- Where a yacht's keel rod comes up through the deck, this piece finishes the hole, seats the nut's washer and keeps water out.
- Datum: the rod's axis at the deck's top face.
- Deck: ABS 1.2 mm thick, with a hole of 10.2 mm.
- Rod: 4 mm, threaded M4, ending 11 mm above the deck.
- A brass tube, 6 mm outside, surrounds the rod below and ends 1 mm under the datum. Its foot stands in the keel's socket in the hull's bottom, and is glued there all round.
- On top go a washer 9 mm across and 0.8 thick and a lock nut 5 mm high.
- The seal is an O-ring, 4 mm inside and 1.5 thick.
- The rod holds up a keel of 18 N.
- Often under water. One is made a year.

All the features are round and share one axis, so the cap is turned from rod. ABS cements to the ABS deck.

A spigot of 10 mm, 6 mm long, fills the deck's hole, and a 16 mm flange covers it with a gluing land 3 mm wide. From below, a 6.2 mm socket takes the last 5 mm of the brass tube with room for glue. Its shoulder rests on the tube's end, so the nut's force goes down the tube and doesn't dish the thin deck.

The O-ring sits in a recess 7.7 mm across and 1.15 deep. The washer squeezes the 1.5 mm ring by 23% and then stops on the rim. That seals the washer to the cap, but not the rod: the M4 thread runs through the ring, and water can creep down it into the tube. What keeps it out of the hull is the glue at both ends of the tube, so the joint in the cap's socket must be filled all round. The flange is 3 mm high, so cap, washer and nut take 8.8 of the rod's 11 mm. The rod's hole is 4.5 mm.

The model, in build123d:

```python
"""Keel cap."""

from build123d import *

DECK = 456
GLUE = 0.2  # bond line
KEEL_ROD_D = 4
TUBE_D = 6
KEEL_TUBE_TOP = 455
CAP_D, CAP_HEIGHT, CAP_SPIGOT_D, CAP_SPIGOT, RING_SEAT = 16, 3, 10, 6, (7.7, 1.15)


def revolved(profile):
    """A body of revolution about z from (radius, height) corners."""
    with BuildPart() as part:
        with BuildSketch(Plane.XZ):
            Polygon(*profile, align=None)
        revolve(axis=Axis.Z)
    return part.part


socket, (seat_d, seat) = (TUBE_D + GLUE) / 2, RING_SEAT
rod, end = (KEEL_ROD_D + 0.5) / 2, KEEL_TUBE_TOP - DECK

result = revolved([(socket, -CAP_SPIGOT), (CAP_SPIGOT_D / 2 - 0.4, -CAP_SPIGOT), (CAP_SPIGOT_D / 2, 0.4 - CAP_SPIGOT), (CAP_SPIGOT_D / 2, 0), (CAP_D / 2, 0), (CAP_D / 2, CAP_HEIGHT),
                 (seat_d / 2, CAP_HEIGHT), (seat_d / 2, CAP_HEIGHT - seat), (rod, CAP_HEIGHT - seat), (rod, end), (socket, end)])
```
